Service staff find this part at a glance and press it sideways with a finger, at up to 15 N, to unlatch a battery module from a running storage array. It sits on the front end of a flat steel spring 9 mm wide and 0.91 thick, which comes out of the module's front face and ends 15 mm in front of it, with 2 mm holes 6 and 11 mm in front; the spring's outer face is 2 mm inside the module's side, beyond which nothing may stand, and it swings inward 5.8 mm at the front face. UL 94 V-0 applies, and we need 50,000 a year.

The tab must never come off the spring, so I mould it over the end in orange V-0 PC-ABS. The plastic runs through both 2 mm holes and ties the two faces together, with no clip or glue to fit.

It is 14 mm long, 13 high and 3.5 thick. That puts 1.3 mm of plastic on each face of the spring, 2 mm above and below it and 1.5 mm past its end, so no steel edge meets the finger. It starts 2.5 mm in front of the module's face and swings clear of it.

Three half-round ribs, 0.5 mm high, give grip on the outer face. With them the tab reaches 1.8 mm out from the spring, inside the 2 mm allowed. Corners are rounded to 2 mm and edges to 0.6 mm.

CAD program (CadQuery, mm):

```python
"""Release tab. Moulded over the end of the latch spring, and through its two holes.

The module's front face is x = 44, and +x points forward out of it.
"""

import cadquery as cq

LEAF_T, LEAF_W, LEAF_CORNER, LEAF_ENDS = 0.91, 9, 1, (-31, 59)
KEY_HOLES, KEY_HOLE = (50, 55), 2
GRIP_ENDS, GRIP_H, GRIP_T, GRIP_RIBS = (46.5, 60.5), 13, 3.5, (51, 54, 57)


def make_latch_spring():
    """The spring's outer face, toward the module's side, is y = 0."""
    leaf = (
        cq.Workplane("XZ", origin=(sum(LEAF_ENDS) / 2, 0, 0))
        .rect(LEAF_ENDS[1] - LEAF_ENDS[0], LEAF_W)
        .extrude(LEAF_T)
        .edges("|Y")
        .fillet(LEAF_CORNER)
    )
    holes = (
        cq.Workplane("XZ")
        .pushPoints([(x, 0) for x in KEY_HOLES])
        .circle(KEY_HOLE / 2)
        .extrude(LEAF_T)
    )
    return leaf.cut(holes)


tab = (
    cq.Workplane("XZ", origin=(sum(GRIP_ENDS) / 2, -LEAF_T / 2, 0))
    .rect(GRIP_ENDS[1] - GRIP_ENDS[0], GRIP_H)
    .extrude(GRIP_T / 2, both=True)
    .edges("|Y")
    .fillet(2)
    .faces("|Y")
    .edges()
    .fillet(0.6)
)
ribs = (
    cq.Workplane("XY")
    .pushPoints([(x, (GRIP_T - LEAF_T) / 2) for x in GRIP_RIBS])
    .circle(0.5)
    .extrude((GRIP_H - 4) / 2, both=True)
)

result = tab.union(ribs).cut(make_latch_spring())
```
